A spur pinion slides onto a servo motor's keyed shaft and has to stay there. Your part holds it on, under an M10 socket screw in the shaft's end.

The shaft is 35 mm in diameter and ends 1 mm short of the pinion's end face. The pinion's bore has a keyway 10 mm wide that reaches 20.8 mm from the axis, and its tooth roots lie 29.4 mm from the axis. From the pinion's end to the floor of its pocket there are 19 mm, of which the screw's head takes 10.

Spur teeth give no steady thrust. The screw is set with thread locker and tightened to only about 2 kN. The place is flooded with grease. Quantity: 600 a year.

A plain disc does this job, turned from C45 bar and blackened.

Its diameter follows from the keyway. At 45 mm the rim reaches 22.5 mm from the axis, past the keyway's 20.8, so the disc bears on the pinion all round and also shuts the key in. It stays well inside the tooth roots. The hole is 11 mm for the M10 screw, and all edges are broken by 0.8 mm.

Because the shaft stops 1 mm short, the disc clamps the pinion and not the shaft. It therefore spans the bore and bends. With 2 kN, the moment across a diameter is about 2,000 / π × (20 − 8) = 7.6 N m on a section of (45 − 11) × 4² / 6 = 91 mm³, or 84 MPa. So 4 mm is enough, and leaves 5 mm under the screw's head. The screw's full torque would dish the disc, so the low setting belongs on the assembly sheet.

CAD program (build123d, mm):

```python
"""Waist pinion washer."""

from collections import namedtuple
from math import radians, tan
from build123d import *

STOCK = 3
LEAD_IN = 0.8
PITCH = {3: 0.5, 4: 0.7, 5: 0.8, 6: 1, 8: 1.25, 10: 1.5, 12: 1.75, 16: 2, 20: 2.5}
TAP_DRILL = {3: 2.5, 4: 3.3, 5: 4.2, 6: 5, 8: 6.8, 10: 8.5, 12: 10.2, 16: 14, 20: 17.5}
CLEAR = {3: 3.4, 4: 4.5, 5: 5.5, 6: 6.6, 8: 9, 10: 11, 12: 13.5, 16: 17.5, 20: 22}
PORT_PITCH = 1
WAYS = {"+X": Vector(1, 0, 0), "-X": Vector(-1, 0, 0), "+Y": Vector(0, 1, 0), "-Y": Vector(0, -1, 0), "+Z": Vector(0, 0, 1), "-Z": Vector(0, 0, -1)}


def point_of(cut, spot, deeper=0):
    place = list(spot)
    place.insert("XYZ".index(cut.way[1]), cut.level)
    return Vector(place) - WAYS[cut.way] * deeper


def mouths(cut, deeper=0):
    """A frame at each of a feature's places, with Z out of the metal."""
    return [Location(Plane(point_of(cut, spot, deeper), x_dir=WAYS["+Y" if "X" in cut.way else "+X"], z_dir=WAYS[cut.way])) for spot in cut.spots]


def spun(*profile):
    """A solid of revolution about Z from (radius, z) corners."""
    with BuildPart() as part:
        with BuildSketch(Plane.XZ):
            Polygon(*profile, align=None)
        revolve(axis=Axis.Z)
    return part.part


def ring(outside, inside, low, high):
    return spun((inside / 2, low), (outside / 2, low), (outside / 2, high), (inside / 2, high))


def room_of(cut):
    """The metal that a feature takes away, at its own origin."""
    if cut.kind == "flat":
        return Solid.make_box(*cut.d, 2 * STOCK, Plane((-cut.d[0] / 2, -cut.d[1] / 2, 0)))
    if cut.kind == "face":
        return ring(cut.d + 10, 0, 0, 2 * STOCK)
    r, floor = cut.d / 2, -cut.depth
    if cut.kind == "seat":
        return spun((0, floor), (r, floor), (r, -LEAD_IN), (r + LEAD_IN, 0), (0, 0))
    if cut.kind == "tap":
        core, drilled = TAP_DRILL[cut.d] / 2, floor - 3 * PITCH[cut.d]
        return spun((0, drilled - core * tan(radians(20))), (core, drilled), (core, floor), (r, floor), (r, 0), (0, 0))
    if cut.kind == "port" and cut.cored:
        core = (cut.d - PORT_PITCH) / 2
        return spun((0, -cut.cored), (core, -cut.cored), (core, floor), (r, floor), (r, 0), (0, 0))
    if cut.kind == "dowel":
        return spun((0, floor - 2 - r * tan(radians(20))), (r - 0.15, floor - 2), (r - 0.15, floor), (r, floor), (r, 0), (0, 0))
    return ring(cut.d, 0, floor, 0)


def machine(*cuts):
    """Takes these features out of the part that is being built."""
    if cuts:
        add([at * room for cut, room in zip(cuts, map(room_of, cuts)) for at in mouths(cut)], mode=Mode.SUBTRACT)


def machined(blank, *cuts):
    with BuildPart() as part:
        add(blank)
        machine(*cuts)
    return part.part


Turned = namedtuple("Turned", "outside inside", defaults=((),))


def contour(steps, bore=False):
    """The (radius, z) corners of steps of (diameter, z where it ends), with a lead-in at each end that isn't a cone.

    A third size makes the step a cone that ends at that diameter.
    """
    points, z = [], 0
    for diameter, end, *cone in steps:
        points += [corner for corner in ((diameter / 2, z), ((cone or [diameter])[0] / 2, end)) if corner not in points]
        z = end
    lead = LEAD_IN if bore else -LEAD_IN
    (first, _), (last, _) = points[0], points[-1]
    return [*([(first + lead, 0), (first, LEAD_IN)] if first and len(steps[0]) == 2 else points[:1]), *points[1:-1],
            *([(last, z - LEAD_IN), (last + lead, z)] if last and len(steps[-1]) == 2 else points[-1:])]


def turned(shape, *cuts):
    inside = contour(shape.inside, bore=True) if shape.inside else [(0, 0), (0, shape.outside[-1][1])]
    return machined(spun(*contour(shape.outside), *inside[::-1]), *cuts)


Motor = namedtuple("Motor", "side length flange pilot bolts screw shaft key end_screw")
MAIN_MOTOR = Motor(side=176, length=245, flange=17, pilot=114.3, bolts=200, screw=12, shaft=35, key=10, end_screw=10)
WASHER_THICK = 4


def end_washer(motor):
    return Turned([(motor.shaft + 10, WASHER_THICK)], [(CLEAR[motor.end_screw], WASHER_THICK)])


motor = MAIN_MOTOR

result = turned(end_washer(motor))
```
